At the tail of a pipe crawler, one part has to carry a reversing camera and its lamp behind glass and let the cable's wires into the hull, all tight at 4 m of water and against the gas in the hull, which is filled to 0.5 bar and let off at 0.8 bar. It lies on the hull's end face, 150 × 110 mm, and from that face's centre (x across, z up) it meets blind M5 threads at (±46, 42), (±48, −20) and (±48, −39), and 17 mm openings at (±16.5, 38) for the two 16 mm units and at (26, −25) for the wires. Outside, it takes two glasses of 23 × 3 mm under a bezel of 62 × 27 × 2.5 mm with M2.5 screws at (0, 29) and (0, 47), and a cable bracket whose four M4 screws pass through at (±28, −3) and (±28, −47) into blind holes in the hull, which take the cable's pull; 150 a year.

Because the bracket's screws reach the hull, the plate is only clamped and never pulled. Its thickness comes from the windows. A 3 mm recess for the bezel, 3 mm of glass and a 1.1 mm seat for a 1.5 mm O-ring make 7.1 mm. A second O-ring seals each port against the hull from behind and takes another 1.1 mm. In a 10 mm plate, 1.8 mm of floor is left between the two.

I mill it from aluminium plate, tumble it and anodise it. The hull's screw holes are blind, so only the three ports need seals. The wires' port gets a ring on both faces, since the bracket also seals there.

The M5 heads sink 6 mm, 1 mm below the surface. The lower two on each side are only 19 mm apart, so they share one slot 13 mm wide. The bezel lies 0.5 mm below the face, where it does not catch; only the round heads of its two screws stand out, by 0.9 mm. At 0.8 bar the gas pushes each glass against it with 33 N, which these screws hold easily.

CAD program (OpenSCAD, mm):

```openscad
// Rear plate. The origin is the hull's centre, with y forward: the hull's end face lies at y = -244, and the plate's outer face at y = -254.

$fn = 96;
eps = 0.01;

HULL_X = 75;
HULL_Y = 244;
HULL_Z = 55;
END_T = 10;
FACE_Y = HULL_Y + END_T;
CLEARANCE_4 = 4.5;  // ISO 273 medium
CLEARANCE_5 = 5.5;
HINGE_Z = -25;
TETHER_WAY = [26, HINGE_Z];
WINDOW_X = 16.5;
WINDOW_Z = 38;
CORNER_R = 2;
CHAMFER = 1;

function both(size) = [-size, size];
function grid(us, vs) = [for (u = us, v = vs) [u, v]];

REAR_TOP_SCREWS = grid(both(46), [42]);
REAR_SLOT_X = 48;
REAR_SLOT_Z = [-39, -20];
REAR_SCREWS = concat(REAR_TOP_SCREWS, grid(both(REAR_SLOT_X), REAR_SLOT_Z));
WINDOWS = grid(both(WINDOW_X), [WINDOW_Z]);
BEZEL_SCREWS = grid([0], [WINDOW_Z - 9, WINDOW_Z + 9]);
BRACKET_SCREWS = grid(both(28), [HINGE_Z - 22, HINGE_Z + 22]);

face = -FACE_Y;
back = -HULL_Y;
through = [face - eps, back + eps];

module rect(us, vs, r) {
    offset(r = r)
        translate([us[0] + r, vs[0] + r])
            square([us[1] - us[0] - 2 * r, vs[1] - vs[0] - 2 * r]);
}

module slot(p, q, width) {
    hull()
        for (spot = [p, q])
            translate(spot) circle(d = width);
}

// Extrudes a sketch, drawn in x, z, over a span of y.
module pad(span) {
    translate([0, span[1], 0])
        rotate([90, 0, 0])
            linear_extrude(height = span[1] - span[0])
                children();
}

module holes(span, d, spots) {
    pad(span)
        for (spot = spots)
            translate(spot) circle(d = d);
}

// The plate's blank, with its outer face's rim chamfered.
module blank() {
    hull()
        for (x = both(HULL_X - CORNER_R), z = [3 - HULL_Z + CORNER_R, HULL_Z - CORNER_R])
            translate([x, back, z])
                rotate([90, 0, 0]) {
                    cylinder(r = CORNER_R, h = END_T - CHAMFER);
                    cylinder(r = CORNER_R - CHAMFER, h = END_T);
                }
}

difference() {
    blank();
    pad([face - eps, face + 3]) rect(both(33), [WINDOW_Z - 15, WINDOW_Z + 15], 12);
    holes([face - eps, face + 7.1], 23, WINDOWS);  // glass and O-ring
    holes(through, 16, WINDOWS);
    holes([back - 1.1, back + eps], 23, concat(WINDOWS, [TETHER_WAY]));  // O-ring seats
    holes(through, 2.5, BEZEL_SCREWS);
    holes([face - eps, face + 6], 9, REAR_TOP_SCREWS);
    for (x = both(REAR_SLOT_X))
        pad([face - eps, face + 6]) slot([x, REAR_SLOT_Z[0]], [x, REAR_SLOT_Z[1]], 13);
    holes(through, CLEARANCE_5, REAR_SCREWS);
    holes(through, CLEARANCE_4, BRACKET_SCREWS);
    holes(through, 7, [TETHER_WAY]);
    holes([face - eps, face + 1.1], 11, [TETHER_WAY]);
}
```
